- Carries and turns one overhung wheel of a 35 kg skid-steered robot.
- Distances are from the outer bearing's centre, positive outward.
- Bearings at 0 and −125 mm have 16 mm bores. Cup-point screws in their inner rings grip whatever passes through.
- The wheel has a 16 mm plain bore, is 260 mm in diameter and is centred at +78 mm.
- At least 170 mm must be bare beyond the bearing housing, which ends at +12.5 mm. Nothing may pass +263 mm.
- The robot's middle is at −212 mm. The opposite wheel's shaft lies on the same axis and turns separately.
- Worst load at the wheel: 350 N upward, with 280 N outward at the tyre's foot. Stay below half of yield.
- It must draw out sideways with the bearings left in place.
- Four a year, on a tight budget.

Both bores are 16 mm, so the simplest shaft is 16 mm bright bar used as sold. Drawn to h9, it slips through the bearings and the wheel without turning or grinding.

At the outer bearing the upward load gives 350 × 78 = 27.3 N m, and the skid adds 280 × 130 = 36.4 N m. Together they put 159 MPa into the bar. S235 would be past half its yield. Drawn C45, at about 400 MPa, is not.

There is no shoulder, flat or groove. The cup points grip a plain surface at any position and angle, and a plain bar can be pulled out through both bearings.

I cut it to 410 mm. It reaches 208 mm outward, leaving about 195 mm bare beyond the housing. Inward it stops 10 mm short of the robot's middle, so opposite shafts stay 20 mm apart. The ends are faced and given 1 mm chamfers, which lead the shaft into the bores.

The part in FreeCAD (millimetres):

```python
"""Half shaft. Along Z from its inner end."""

import FreeCAD as App
import Part
from FreeCAD import Vector

SHAFT_BAR = 16
SHAFT_D = SHAFT_BAR - 0.02  # the middle of h9: a slip fit in the inserts as the bar is sold
SHAFT_LENGTH = 410
SHAFT_CHAMFER = 1

shaft = Part.makeCylinder(SHAFT_D / 2, SHAFT_LENGTH)
rims = [e for e in shaft.Edges if isinstance(e.Curve, Part.Circle)]
shaft = shaft.makeChamfer(SHAFT_CHAMFER, rims)

result = shaft
Part.show(result)
```
